- Closes the service opening under a centrifuge's motor and keeps fingers and splashes out.
- Opening: 132 mm diameter in a flat 2 mm floor plate.
- Four M4 threads in that plate, on a 148 mm circle at 45°, reached from below.
- The motor's underside hangs only 1.5 mm above the plate's lower face.
- Bench: 23 mm below that face. Nothing else lies within 160 mm of the centre.
- Carries only its own weight. Comes off for service with one tool.
- 300 a year.

With the motor only 1.5 mm above the plate's lower face, the cover can't dish into the opening. It stays flat and lies against the plate from below.

I make it a plain disc of 2 mm DC01, cut by laser and powder coated, with no bend. Its diameter is 164 mm, so it laps the opening by 16 mm all round. The four threads fall in the middle of that lap: 8 mm from the opening and 8 mm from the disc's edge.

The holes are 4.5 mm, which gives M4 screws a quarter of a millimetre all round. Disc and screw heads together take a little over 4 of the 23 mm above the bench.

The part in OpenSCAD (millimetres):

```openscad
// Hatch.

$fn = 256;

plate = 2;
hatch_r = 66;
hatch_lap = 16;
screw_r = 2.25;
eps = 0.01;

difference() {
    cylinder(r = hatch_r + hatch_lap, h = plate);

    // hatch screws
    for (i = [0 : 3])
        rotate([0, 0, 45 + 90 * i])
            translate([hatch_r + hatch_lap / 2, 0, -eps])
                cylinder(r = screw_r, h = plate + 2 * eps);
}
```
